- A servo's cable plug and spare lead stick up through the top of a target drone's right wing; this part covers them.
- Datum: x from the aircraft's centre plane, y from the tail tip.
- Opening in the wing skin: 44 (across) × 62 (along), 10 mm corners, centred at x 458, y 750.
- The skin's rear edge lies at y 662.4 here. Behind it is the gap to the aileron, whose round nose turns under that edge.
- Room wanted: 12 mm over the skin in the middle.
- The skin is curved under the part. Along x 458 it stands 10.3 mm over the chord plane at y 672, 14.5 at y 742 and 17.5 at y 812.
- Airflow comes from the front at up to 150 m/s.
- Sun and 70 °C. 100 a year.

The cover should disturb the air as little as its 12 mm of room allows. I use the top of a long, round spindle, sunk until it stands 14 mm over the skin. It leaves a footprint about 160 × 54 mm, which covers the 44 × 62 mm opening and meets the wing at about 26° at both ends.

Its axis is tilted 3° to follow the rise of the wing, and the underside is cut to the wing's own curve. So the rim follows the skin and can be bonded, without screws in the airstream. Its middle lies at y 745 (`BLISTER_Y`), so the rear tip ends 1.7 mm ahead of the skin's edge, and the opening is covered. Only 3 mm further aft, the tip would overhang that edge by 1.3 mm.

The wall is 1.6 mm, which leaves 12.4 mm of height inside. The rim is about 2 mm wide at the sides and twice that at the ends.

A shape curved both above and below, a hundred times a year, suits powder printing in PA12. It is filled and painted smooth.

CAD program (CadQuery, mm):

```python
"""Right blister."""

import math
import cadquery as cq

WING = ((110, 1724, 481, 68), (687, 847, 603, 20))
FOIL = 1.0585  # brings the section v - v^4 to half the thickness
BLISTER_X, BLISTER_Y, BLISTER_R, BLISTER_HALF, BLISTER_H, BLISTER_WALL = 458, 745, 33, 96, 14, 1.6  # its rear tip ends 1.7 ahead of the skin's edge
EDGE_T = 1.2


def section(panel, s):
    """Leading edge, trailing edge and thickness at s along the span."""
    root, tip = panel
    share = (s - root[0]) / (tip[0] - root[0])
    return [a + (b - a) * share for a, b in zip(root[1:], tip[1:])]


def half(panel, s, y):
    """Height of the skin's outer face above the chord plane."""
    lead, trail, thick = section(panel, s)
    v = math.sqrt(max(lead - y, 0) / (lead - trail))
    return FOIL * thick * (v - v**4) + EDGE_T / 2 * v**2


def foil(panel, s):
    """Poles of the upper curve of the symmetric section, thickest at 40% of the chord."""
    lead, trail, thick = section(panel, s)
    poles = [(0, 0), (0, 1 / 4), (1 / 6, 1 / 2), (1 / 2, 3 / 4), (1, 0)]
    return [(lead - (lead - trail) * u, FOIL * thick * h + EDGE_T / 2 * u) for u, h in poles]


def panel_half(panel):
    """What lies between the chord plane and a panel's skin."""
    root, tip = panel
    return (
        cq.Workplane("YZ", origin=(root[0], 0, 0))
        .bezier(foil(panel, root[0]))
        .lineTo(root[2], 0)
        .close()
        .workplane(offset=tip[0] - root[0])
        .bezier(foil(panel, tip[0]))
        .lineTo(tip[2], 0)
        .close()
        .loft(ruled=True)
    )


def ellipsoid(plane, wall):
    """The blister's body, drawn in by the wall."""
    radius, length = BLISTER_R - wall, BLISTER_HALF - 2 * wall
    return (
        cq.Workplane(plane)
        .moveTo(0, -length)
        .ellipseArc(radius, length, -90, 90)
        .close()
        .revolve(360, (0, 0, 0), (0, 1, 0))
    )


rise = [half(WING, BLISTER_X, BLISTER_Y + way * 70) for way in (-1, 0, 1)]
at = cq.Plane(
    cq.Location(
        cq.Vector(BLISTER_X, BLISTER_Y, rise[1] + BLISTER_H - BLISTER_R),
        cq.Vector(1, 0, 0),
        math.degrees(math.atan2(rise[2] - rise[0], 140)),
    )
)
wing = panel_half(WING)
above = cq.Workplane("XY", origin=(BLISTER_X, BLISTER_Y, 1)).box(
    3 * BLISTER_R, 3 * BLISTER_HALF, 2 * BLISTER_R, centered=(True, True, False)
)

result = ellipsoid(at, 0).cut(ellipsoid(at, BLISTER_WALL)).intersect(above).cut(wing)
```
